When the workhead of our tool grinder is put back on the table, it should line up with the table's T-slot without measuring. Two keys under its foot, 70 mm apart along the slot, are to do this.

Datum is the foot's sole, which lies on the table. Upward, the foot has a round seat for each key, 14 mm across and 4 mm deep, with an M5 thread 9 mm deep in its middle. Downward, the slot is 14 mm wide for the first 7 mm and then widens. Its upper edges are chamfered by 1.2 mm. The keys stay on the foot when it is lifted off.

Two bolts clamp the foot. Should they slip, the keys take the cutter's 50 N, which can act sideways 124 mm from the middle between them. Expect grinding dust in the slot. With 500 machines a year, we need 1,000 keys.

A round key needs no lining up of its own: it fits its seat at any angle and is still guided by both sides of the slot. It is also finished on a lathe alone, from C45 bar.

The diameter is 13.96 mm, 0.04 mm under both the seat and the slot. With all the play taken up in opposite directions, the foot can stand askew by 0.08 / 70, or 0.07 degree.

If the bolts slip, the cutter's force puts 50 x 124 / 70 = 89 N on each key, plus 25 N as its share of the side push. That is little for a steel round of this size.

The key is 11 mm long: 4 mm fills the seat and 7 mm reaches to the end of the slot's narrow part. Going deeper would guide no better.

An M5 screw holds it to the foot. The head is sunk 5.5 mm, so it stays inside the key. Edges broken by 0.5 mm help it into the slot.

The part in FreeCAD (millimetres):

```python
"""Slot key. Round tenon that sets the workhead's foot true to the T-slot. Origin: in the sole, z into the slot"""

import FreeCAD as App
import Part
from FreeCAD import Vector

DOWN = Vector(0, 0, -1)
FIT = 0.04
LEAD_IN = 0.5
CLEAR = {3: 3.4, 4: 4.5, 5: 5.5, 6: 6.6, 8: 9, 10: 11, 12: 13, 16: 17}
SLOT_W = 14
SLOT_KEY_SEAT = 4
SLOT_KEY_H = 7

# A plain round with broken edges
length = SLOT_KEY_SEAT + SLOT_KEY_H
key = Part.makeCylinder((SLOT_W - FIT) / 2, length, Vector(0, 0, -SLOT_KEY_SEAT))
key = key.makeChamfer(LEAD_IN, [e for e in key.Edges if isinstance(e.Curve, Part.Circle)])

# Counterbored hole for a socket screw
top = Vector(0, 0, SLOT_KEY_H)
screw = Part.makeCylinder(CLEAR[5] / 2, length, top, DOWN)
seat = Part.makeCylinder(9 / 2, 5.5, top, DOWN)
key = key.cut(screw).cut(seat)

result = key.removeSplitter()
Part.show(result)
```
